A welding positioner needs a bracket for the insulated socket where the welder plugs in the return lead. It sits on a steel cross tube, 40 mm deep with its top face level. Taking the tube's rear top edge as datum, the socket's centre lies 32 mm behind it, axis vertical. The socket has an M30 x 1.5 thread with 22 mm of length below a 40 mm collar, and an 8 mm nut, 36 mm across flats, goes on from below. A side plate, 44 mm to the left of the socket's centre, ends 24 mm behind the datum. The lead gets pulled about, so allow 300 N downward at the socket. The shop is dusty, with spatter. We make 400 a year.

A flat tab welded on top of the tube is enough, laser cut from 5 mm S235. It is 60 mm wide and 86 mm long, with 26 mm over the tube for the weld and 60 mm standing out behind.

A 300 N pull at 32 mm from the tube's edge bends a 60 x 5 mm section: 9,600 / 250 = 38 MPa, well inside what S235 bears. Tab and nut together take 13 mm of the socket's 22 mm thread.

The hole is 30.5 mm, 58 mm from the welded end. That keeps the nut's corners 11 mm clear of the tube, so it can be turned. The 40 mm collar rests fully on the tab, and the sides stay 14 mm off the side plate. The two free corners are rounded to 15 mm, since people reach past them.

The part in OpenSCAD (millimetres):

```openscad
// Socket tab. Its origin lies on the tube's top face, in the middle of the welded end; Y points to the rear, and the tube's rear edge is at y = 26.

$fn = 96;

TAB_W = 60;
TAB_L = 86;
TAB_T = 5;
TAB_R = 15;
TAB_HOLE = 58;
SOCKET_D = 30;
eps = 0.01;

module outline() {
    hull() {
        translate([-TAB_W / 2, 0])
            square([TAB_W, TAB_L - TAB_R]);
        for (x = [-1, 1])
            translate([x * (TAB_W / 2 - TAB_R), TAB_L - TAB_R])
                circle(r = TAB_R);
    }
}

difference() {
    linear_extrude(TAB_T)
        outline();
    translate([0, TAB_HOLE, -eps])
        cylinder(d = SOCKET_D + 0.5, h = TAB_T + 2 * eps);
}
```
